This is the left output of a small ball differential; it also holds the differential together. 3,000 a year.

Datum: the differential's middle plane; z runs outward along the axis.
- Two 5 x 8 x 2.5 bearings run on it: the gear's at z = -1.25 to 1.25, the right output's at -3.95 to -1.45.
- Hard ring at z = 1.25 to 2.25: 23 mm outside, 14.2 mm bore with one flat 6.15 mm from the axis. It must turn with this part. Balls press on it at 10.5 mm radius with 500 N.
- Case bearing: 10 x 15 x 4, at z = 7.7 to 11.7.
- An M2.5 clamp screw comes through the axis. Its disc springs, 7 mm across, start at z = 3; the nut's holder has 1.9 mm ears at z = 16.6 to 18.2, which must not turn.
- Driveshaft: a 7 mm ball at z = 22.5 with a 2 x 9.8 mm cross pin, sliding up to 1.5 mm inward and 3 mm outward.

Torque is 0.45 N m.

Everything lies on one axis, so the part is turned, from 42CrMo4, with its bearing journals ground.

A 5 mm spigot, 5.2 mm long, carries both small bearings. Next comes a 13.9 mm shoulder with a flat, which keys the hard ring, and a 23 mm flange, 2 mm thick, that backs the ring out to its rim. Bending at the shoulder is 500 x 3.55 / (π x 13.9 x 2² / 6) = 61 MPa. An 11.5 mm step stops 0.2 mm short of the case bearing, and the 10 mm journal runs on to the end.

Inside, a 2.7 mm hole passes the screw. A 7.2 mm bore from z = 3 outward holds the springs, then the driveshaft's ball, and leaves a 1.4 mm wall.

A 2.1 mm slot across the open end, 11 mm deep, takes the cross pin and, at its bottom, the holder's ears. The pin presses on each wall with about 0.45 N m / 8.5 mm = 53 N on a narrow line, so the cup is induction hardened.

CAD program (CadQuery, mm):

```python
"""Left outdrive."""

import cadquery as cq

DIFF_BALL = 2.5
RING_D = 23
RING_FLAT = 6
RING_T = 1
DIFF_FACE = 1.45
DIFF_SPRING_Z = 3
SLOT_W = 2.1
SLOT_L = 11

SPIGOT, OUTDRIVE_END, OUTDRIVE_CUP = 5.2, 27, 7.2  # the left outdrive's spigot carries the gear and runs in the right outdrive

# turned outside, from the spigot up
outdrive = (
    cq.Workplane("XY", origin=(0, 0, DIFF_FACE - SPIGOT))
    .circle(5 / 2).extrude(SPIGOT)
    .faces(">Z").workplane().circle(13.9 / 2).extrude(DIFF_BALL / 2 + RING_T - DIFF_FACE)
    .faces(">Z").workplane().circle(RING_D / 2).extrude(2)
    .faces(">Z").workplane().circle(11.5 / 2).extrude(3.25)
    .faces(">Z").workplane().circle(10 / 2).extrude(19.5)
)

# cup and through bore
outdrive = (
    outdrive
    .faces(">Z").workplane().hole(OUTDRIVE_CUP, OUTDRIVE_END - DIFF_SPRING_Z)
    .faces(">Z").workplane().hole(2.7)
)

# flat that locates the ring
flat = (
    cq.Workplane("XY")
    .box(8 - RING_FLAT, 16, DIFF_BALL / 2 + RING_T, centered=(False, True, False))
    .translate((RING_FLAT, 0, 0))
)
outdrive = outdrive.cut(flat)

# slot across the cup
slot = (
    cq.Workplane("XY", origin=(0, 0, OUTDRIVE_END))
    .rect(12, SLOT_W)
    .extrude(-SLOT_L)
)

result = outdrive.cut(slot)
```
